The cannon's barrel carries 150 L/s from the last pipe bend to the nozzle. Measure everything from the bend's end face.

The bend is 304 stainless, 114.3 mm outside with a 6 mm wall, and the joint to it is permanent. An 8 mm bracket, cut to a radius of 57.3 mm, is welded to the barrel's side from 147.4 to 155.4 mm. The nozzle body, of anodised aluminium, starts at 163.4 mm: first a smooth bore of 122.2 mm for 17 mm, then an M120 × 2 thread to 205.4 mm. Inside it, a loose spider lies with its rear face at 209.4 mm, and your part must clamp it there. The nozzle has to unscrew for cleaning, and the joint must be watertight.

Pressure is up to 16 bar. If the nozzle blocks, that pushes it off with 18.7 kN. Forty a year, always wet.

Tube, seal and thread are one piece, turned from 304 hollow bar so that it can be welded to the bend and won't rust.

The tube keeps the bend's 114.3 mm outside, so the bracket's curve fits it. Its wall is 3 mm. At 16 bar the hoop stress is 30 MPa, and a blocked nozzle adds 14 MPa along the tube, which is pulled by the pressure on its own bore, 14.7 kN. The 108.3 mm bore keeps the water at 16 m/s.

At 163.4 mm the outside steps up to a 122 mm collar, which fits the nozzle's smooth bore. A groove in it, 5.4 mm wide with a 116 mm floor, holds a 4 mm O-ring, squeezed by about a fifth. The seal lies behind the thread, on the outer side, so the thread needs no sealant and the nozzle can be unscrewed. But water stands in the thread, where aluminium corrodes against stainless steel and seizes: coat it with waterproof grease each time the nozzle goes on.

The M120 × 2 thread is 20 mm long, with a relief at its start. The nose runs on to 209.4 mm and clamps the spider as the nozzle is tightened.

The part in CadQuery (millimetres):

```python
"""Barrel."""

import cadquery as cq

DN100 = 114.3
PIPE_WALL = 3
ELBOW_R = 101.6
BARREL_END = 311
NOZZLE_THREAD = 120
BODY_S = (265, 537)
BARREL_COLLAR, BARREL_SEAL, BARREL_SEAL_S, BARREL_THREAD_S = 122, 116, 273, (285, 305)
GROOVE_W = 5.4


def seal_groove(r, floor, z):
    """The corners of an O-ring's groove in a half section, with z rising."""
    return [(r, z - GROOVE_W / 2), (floor, z - GROOVE_W / 2), (floor, z + GROOVE_W / 2), (r, z + GROOVE_W / 2)]


THREAD_R, BARREL_R, WATERWAY_R = NOZZLE_THREAD / 2, DN100 / 2, DN100 / 2 - PIPE_WALL


def make_barrel():
    """Its collar seals in the nozzle body, behind the M120 x 2 thread; its nose clamps the spider.
    z rises toward the nozzle, and the bend's end face is at z = 101.6 (ELBOW_R), not at 0."""
    (start, end), collar, relief = BARREL_THREAD_S, BARREL_COLLAR / 2, THREAD_R - 1.5
    return (
        cq.Workplane("XZ")
        .polyline([
            (WATERWAY_R, ELBOW_R), (BARREL_R - 0.5, ELBOW_R), (BARREL_R, ELBOW_R + 0.5),
            (BARREL_R, BODY_S[0]), (collar, BODY_S[0]),
            *seal_groove(collar, BARREL_SEAL / 2, BARREL_SEAL_S),
            (collar, start - 4), (relief, start - 4), (relief, start),
            (THREAD_R, start), (THREAD_R, end - 1.5), (relief, end),
            (relief, BARREL_END), (WATERWAY_R, BARREL_END),
        ])
        .close()
        .revolve(360, (0, 0, 0), (0, 1, 0))
    )


result = make_barrel()
```
